Mounting plate for an oven's switchgear, 150 a year. Datum: plate middle, front face; X, Y in mm. It stands on four 20 mm M5 spacers at X ±244, Y -278.7 and 281.3, off a panel whose threads may be 0.8 out. The back is out of reach once fitted. Load: 12 kg of gear and wire.

M4 screws:
- Rails: X ±178, Y 400, 200, 0, -415
- Cross ducts: X ±178, Y 500, 300, 100, -100, -325
- Upright ducts, 40 wide and 1,050 long: X ±215, Y ±450, 0
- Heat sinks centred at X 0, 75, 150, Y -215: two screws each, at (-29, -35) and (29, 35) from the centre

M3 spacers for a circuit board: X -150 and -50, Y -250 and -180. An M6 earth stud presses in at X 60, Y -510. The plate must conduct to earth.

Thirty screws and four spacers go in from the front with no access behind, so the threads belong in the plate. Loose nuts are out, and press-in nuts would add 34 pieces. A turret punch can make holes and threads in one set-up, so I design for that.

The sheet is 2.66 mm galvanised DX51D. A 1.4 mm collar behind each thread would make it 4.06 mm long, a full diameter for M4, but can't be drawn from this sheet. A drawn collar takes its metal from the hole: an M4 collar 6.66 mm across needs about 37 mm³, and its 3.3 mm hole holds 23; an M3 collar needs 28, and its 2.5 mm hole holds 13. So the plate has no collars: I punch 3.7 mm holes for M4 and 2.8 mm for M3, and form the threads in the flat sheet. An M4 thread 2.66 mm long strips at about 3.3 kN, twice the 1.5 kN that tightening to 1.2 N m puts on it. Zinc leaves the surface bare for earthing and needs no paint, which would clog the threads.

The plate is 520 x 1,060 mm. The height holds the 1,050 mm ducts, and the width keeps the four mounting screws outside them. These holes are 6.6 mm, to suit threads that may be out of place.

Both long edges are folded back 16 mm. They stiffen the plate between its spacers and still end about 6.7 mm short of the panel behind. The earth stud has a plain 6 mm hole.

The part in CadQuery (millimetres):

```python
"""Backplate. Its threads are formed in the flat sheet; their holes are shown as punched."""

import cadquery as cq

BEND_R = 2
DEEP_TUBE = 63.5
LOOSE = {5: 6.6, 6: 8}  # hole for each screw size where the mating threads may be out of place
BASE_Z = 120
TIERS, PITCH = range(3), 560
SILL_T = 9.525
FRAME_Z = BASE_Z + SILL_T
BEARER_Z = [FRAME_Z + DEEP_TUBE / 2 + i * PITCH for i in TIERS]
BACKPLATE_Y = 490
BACKPLATE_Z = 1000
BACKPLATE_W = 520
BACKPLATE_H = 1060
BACKPLATE_LIP = 16
BACKPLATE_T = 2.66
PUNCHED = {3: 2.8, 4: 3.7}  # hole for each thread size, before the thread is formed
SPACER_Y = (BACKPLATE_Y - 244, BACKPLATE_Y + 244)
DIN_Z = (400, 200, 0, -415)
DUCT_Z = (500, 300, 100, -100, -325)
RISER_Y = (-215, 215)
RAIL_SCREW_Y, RISER_SCREW_Z = (-178, 178), (-450, 0, 450)
RELAY_Z = -215
RELAY_Y = (0, 75, 150)
SINK_SCREW = 29
SINK_SCREW_Z = 35
BOARD_Y = -100
BOARD_HOLES = (100, 70)
EARTH_STUD = (60, -510)


def grid(us, vs):
    return [(u, v) for u in us for v in vs]


def both(size):
    return (-size, size)


def corners(w, h):
    return grid(both(w / 2), both(h / 2))


def bent_block(w, h, top, r):
    """A block from the lips' edge up to top, with its two long upper edges round."""
    return (
        cq.Workplane("XY", origin=(0, 0, -BACKPLATE_LIP))
        .box(w, h, BACKPLATE_LIP + top, centered=(True, True, False))
        .edges("|Y and >Z")
        .fillet(r)
    )


def drill(body, d, places):
    return body.faces(">Z").workplane(origin=(0, 0, 0)).pushPoints(places).hole(d)


def rail_screws():
    return grid(RAIL_SCREW_Y, DIN_Z)


def duct_screws():
    return grid(RAIL_SCREW_Y, DUCT_Z) + grid(RISER_Y, RISER_SCREW_Z)


def sink_screws():
    return [(y + side * SINK_SCREW, RELAY_Z + side * SINK_SCREW_Z) for y in RELAY_Y for side in both(1)]


def board_posts():
    return [(BOARD_Y + u, RELAY_Z + v) for u, v in corners(*BOARD_HOLES)]


inner_r = BEND_R + 1
part = bent_block(BACKPLATE_W, BACKPLATE_H, 0, inner_r + BACKPLATE_T).cut(
    bent_block(BACKPLATE_W - 2 * BACKPLATE_T, BACKPLATE_H, -BACKPLATE_T, inner_r)
)
part = drill(part, LOOSE[5], [(y - BACKPLATE_Y, z - BACKPLATE_Z) for y, z in grid(SPACER_Y, BEARER_Z[1:])])
for d, places in ((4, rail_screws() + duct_screws() + sink_screws()), (3, board_posts())):
    part = drill(part, PUNCHED[d], places)
part = drill(part, 6, [EARTH_STUD])

result = part
```
